Connector panel for the back of a round plastic base.

- Datum: the base's centre, y to the rear, z from the panel's lower edge.
- It closes a gap in the drum 100 mm wide and 37 mm high. The drum is Ø267 up to z 13.5 and Ø270 from z 15; the panel should continue that outline.
- Below: a plate with a round recess, Ø267.4 and 2 mm deep, that the panel stands in. Two M3 screws come up through its floor at x ±45.5, y 117, reaching 5 mm in.
- Inside: a circuit board, 80 mm wide and centred on x 0, ends at y 118. Its USB type B socket is at x −17, z 12.1 and needs a 13 × 12 mm opening.
- At z 21: a snap-in rocker switch (13 × 19.2 mm cut-out, upright) at x 0, an M8 power jack at x −33, and an M12 socket with an M16 body at x 26. The nuts need a wall of about 3 mm.
- Switch and power jack must not stand proud of the drum.
- Plugs are pushed and pulled by hand. 20 a year.

The sockets need a flat wall, but the base is round. The panel therefore follows the drum's outside at its sill and sides, and sets a flat face back to y 122 between them. That face is 3 mm thick for the nuts and the switch's catches. Its back is at y 119, which clears the board by 1 mm. The switch and power jack stay inside the drum's outline.

It is printed in PETG, upright, with support in the cut-outs. One print gives the curved outside, the recess and all four openings.

The side blocks are 8.8 mm wide, which leaves over 2 mm round each Ø4 insert hole. The panel is 99.6 mm wide and 36.8 mm high, 0.2 mm clear of the drum at each side and at the top. Over the middle of the flat face the gap is 1.2 mm, as the roof there is the drum's inner ledge, 1 mm higher than its wall. The recess is open upward, where the drum roofs it.

The part in CadQuery (millimetres):

```python
"""Rear panel. Its lower edge, the brief's z 0, is at z = 11 here."""

import cadquery as cq

BASE_D, BASE_H = 270, 62
WAIST_D, WAIST_TOP = 267, 26
PLATE_T = 12
PLATE_Z = 1
PLATE_RECESS = 2
PLATE_FLOOR = 5
DRUM_Z = PLATE_Z + PLATE_T - PLATE_RECESS
DRUM_BORE, LEDGE_BORE, LEDGE_T = 251, 236, 5
LID_D, LID_T = 256, 8
LID_Z = BASE_H - LID_T
SEAM = 0.2  # play a side of all that sits in a recess
EDGE = 1  # chamfer at the drum's top
PANEL_W, PANEL_TOP, PANEL_Y, PANEL_T, PANEL_BACK = 100, 48, 122, 3, 112
PANEL_SCREWS = [(x, 117) for x in (-45.5, 45.5)]
PANEL_AXIS_Z, ROCKER_X, JACK_X, USB_X, STOP_X = 32, 0, -33, -17, 26
STANDOFF_H = 10
MAIN_Z = PLATE_Z + PLATE_FLOOR + STANDOFF_H
PCB_T = 1.6
BREAK = 0.4
INSERT_M3 = (4, 5, 6.5)


def drum_section():
    """Radius and height, round the drum's wall."""
    top, waist, bore, ledge, seat = BASE_D / 2, WAIST_D / 2, DRUM_BORE / 2, LEDGE_BORE / 2, LID_D / 2
    return [(bore, DRUM_Z), (waist - BREAK, DRUM_Z), (waist, DRUM_Z + BREAK), (waist, WAIST_TOP - (top - waist)), (top, WAIST_TOP), (top, BASE_H - EDGE),
            (top - EDGE, BASE_H), (seat + BREAK, BASE_H), (seat, BASE_H - BREAK), (seat, LID_Z), (ledge, LID_Z), (ledge, LID_Z - LEDGE_T), (bore, LID_Z - LEDGE_T)]


usb_z = MAIN_Z + PCB_T + 5.5

panel = (
    cq.Workplane("XZ")
    .polyline([(0, DRUM_Z), *drum_section()[1:5], (BASE_D / 2, PANEL_TOP - SEAM), (0, PANEL_TOP - SEAM)])
    .close()
    .revolve(360, (0, 0, 0), (0, 1, 0))
)

back = cq.Workplane("XY", origin=(0, PANEL_BACK, 0))
panel = panel.intersect(back.box(PANEL_W - 2 * SEAM, 30, BASE_H, centered=(True, False, False)))
panel = panel.cut(back.box(PANEL_W - 18, PANEL_Y - PANEL_T - PANEL_BACK, BASE_H, centered=(True, False, False)))

# the recess is open at the top, where the drum roofs it
recess = (
    cq.Workplane("XY", origin=(0, PANEL_Y, DRUM_Z + 4))
    .box(PANEL_W - 18, 20, BASE_H, centered=(True, False, False))
    .edges("|Y")
    .fillet(3)
)

openings = (
    cq.Workplane("XZ", origin=(0, PANEL_Y, 0))
    .moveTo(ROCKER_X, PANEL_AXIS_Z).rect(13, 19.2)  # KCD1 rocker switch
    .moveTo(JACK_X, PANEL_AXIS_Z).circle(8.2 / 2)  # M8 jack
    .moveTo(USB_X, usb_z).rect(13, 12)  # USB type B
    .moveTo(STOP_X, PANEL_AXIS_Z).circle(16.2 / 2)  # M12 socket with an M16 x 1.5 body
    .extrude(PANEL_T)
)

inserts = (
    cq.Workplane("XY", origin=(0, 0, DRUM_Z))
    .pushPoints(PANEL_SCREWS)
    .circle(INSERT_M3[0] / 2)
    .extrude(INSERT_M3[2])
)

result = panel.cut(recess).cut(openings).cut(inserts)
```
